A welding robot's last two axes cross at right angles in one housing, which swings ±130° in a fork 78 mm wide. Measure everything from the crossing point.

- On one side, the swing reducer's output face lies 25 mm out: Ø44 pilot, six M4 on Ø24. Its fixed case, Ø60, ends 29 mm out.
- On the other side, a trunnion seats 27 mm out: Ø33 pilot, four M3 on Ø41.
- Ahead, the tool reducer's flange seats at 72 mm: eight M3 on Ø62. Its Ø50 body reaches 18 mm back from there, and its Ø24 snout 46 mm.
- A pair of mitre gears, 21.4 mm across, meets at the crossing.
- The fork's back wall is 95 mm behind.
- Peak swing torque is 34 N m. Low mass matters.
- Both axes need a Ø4 gauge hole for setting zero.
- 30 a year.

The housing is mostly round seats on one axis, so I turn it to Ø74 from 6061-T6 bar and mill the cross features. At 30 a year, that needs no pattern.

Ø74 leaves 2 mm to each fork cheek. At the swing axis, the round would hit the reducer's case, 29 mm out. Two flats therefore bring the sides in to 27 mm, and run to 34 mm ahead of the axis, past the case's 30 mm radius.

The Ø33 cross bore enters from the trunnion's side and stops at a 6 mm web. The six M4 screws go in through it: their heads span 24 + 7 = 31 mm. At 34 N m each carries 34 / (6 x 0.012) = 470 N.

Along the tool axis, a Ø50 seat 20 mm deep takes the reducer, and a Ø28 bore clears its snout and gear. The nose wall is 12 mm thick, so the M3 threads have 4.5 mm of metal on either side. The two gauge holes lie opposite each other, 10 mm behind the nose face.

CAD program (CadQuery, mm):

```python
"""Wrist. The origin is the crossing point. Ahead is +z and up is +x; the swing axis (J5) lies along y, its reducer on +y, and the tool axis (J6) along z.
The piece is drawn standing on its back, so UP in the code points ahead, and FRONT points up."""

import math
import cadquery as cq

LEAD_IN = 0.5  # chamfer on seats and spigots

# the reducers' fits
J5_FLANGE_H, J5_OUTPUT, J5_OUTPUT_Z = 6, 44, 26
J5_OUTPUT_PCD, J5_OUTPUT_SCREWS, J5_OUTPUT_CLEAR = 24, 6, 4.5
J6_PCD, J6_SCREWS, J6_BODY, J6_BELOW = 62, 8, 50, 18

ZERO_HOLE = (4, 4)
POCKET_Y = 45
WRIST_D, WRIST_BACK, WRIST_FLAT, WRIST_FLAT_X, NOSE_X = 74, -37, 27, 34, 72
CROSS_BORE, CROSS_FLOOR, TRUNNION_PCD = 33, -19, 41
M3, M3_PITCH, M3_DRILL = 3, 0.5, 2.5
POINT = math.tan(math.radians(31))


def turned(points, plane="XZ"):
    """A solid turned about the plane's y axis, from points (radius, height)."""
    return cq.Workplane(plane).polyline(points).close().revolve(360, (0, 0, 0), (0, 1, 0))


def placed(tool, spots):
    """The tool at each spot, its top on the workplane."""
    return spots.eachpoint(lambda loc: tool.val().moved(loc), True)


def tapped(depth):
    """A blind M3 thread with its tap drill, under z = 0."""
    r, core = M3 / 2, M3_DRILL / 2
    floor = -depth - 3 * M3_PITCH
    return turned([(0, 0), (r, 0), (r, -depth), (core, -depth), (core, floor), (0, floor - core * POINT)])


wrist_r, body_r = WRIST_D / 2, J6_BODY / 2
nose_floor = NOSE_X - J6_BELOW - 2
wrist = turned([
    (0, WRIST_BACK),
    (wrist_r - 15, WRIST_BACK),
    (wrist_r - 4.5, WRIST_BACK + 5),
    (wrist_r, WRIST_BACK + 16),
    (wrist_r, NOSE_X - LEAD_IN),
    (wrist_r - LEAD_IN, NOSE_X),
    (body_r + LEAD_IN, NOSE_X),
    (body_r, NOSE_X - LEAD_IN),
    (body_r, nose_floor),
    (14, nose_floor),
    (14, 0),
    (0, 0),
])

# flats on both sides
flat = (
    cq.Workplane("XY")
    .box(100, 20, 90, centered=(True, False, False))
    .translate((0, WRIST_FLAT, WRIST_FLAT_X - 90))
)
wrist = wrist.cut(flat).cut(flat.mirror("XZ"))

# J5 output seat
seat_r, seat_floor = J5_OUTPUT / 2, POCKET_Y + J5_FLANGE_H - J5_OUTPUT_Z
wrist = wrist.cut(turned([
    (0, WRIST_FLAT),
    (seat_r + LEAD_IN, WRIST_FLAT),
    (seat_r, WRIST_FLAT - LEAD_IN),
    (seat_r, seat_floor),
    (0, seat_floor),
], "XY"))

# cross seat
cross_r = CROSS_BORE / 2
wrist = wrist.cut(turned([
    (0, -WRIST_FLAT),
    (cross_r + LEAD_IN, -WRIST_FLAT),
    (cross_r, -WRIST_FLAT + LEAD_IN),
    (cross_r, -CROSS_FLOOR),
    (0, -CROSS_FLOOR),
], "XY"))

# J5 output holes
wrist = wrist.cut(
    cq.Workplane("XZ", origin=(0, WRIST_FLAT, 0))
    .polarArray(J5_OUTPUT_PCD / 2, 180 / J5_OUTPUT_SCREWS, 360, J5_OUTPUT_SCREWS)
    .circle(J5_OUTPUT_CLEAR / 2)
    .extrude(WRIST_FLAT + CROSS_FLOOR)
)

# trunnion holes
trunnion_spots = cq.Workplane("XZ", origin=(0, -WRIST_FLAT, 0)).polarArray(TRUNNION_PCD / 2, 45, 360, 4)
wrist = wrist.cut(placed(tapped(7), trunnion_spots))

# nose holes
nose_spots = cq.Workplane("XY", origin=(0, 0, NOSE_X)).polarArray(J6_PCD / 2, 180 / J6_SCREWS, 360, J6_SCREWS)
wrist = wrist.cut(placed(tapped(8), nose_spots))

# zero holes, for J5 and for J6
zero_r, zero_depth = ZERO_HOLE[0] / 2, ZERO_HOLE[1]
zero_hole = turned([(0, 0), (zero_r, 0), (zero_r, -zero_depth), (0, -zero_depth - zero_r * POINT)])
for side, x in (("YZ", wrist_r), ("ZY", -wrist_r)):
    spot = cq.Workplane(side, origin=(x, 0, NOSE_X - 10)).pushPoints([(0, 0)])
    wrist = wrist.cut(placed(zero_hole, spot))

result = wrist
```
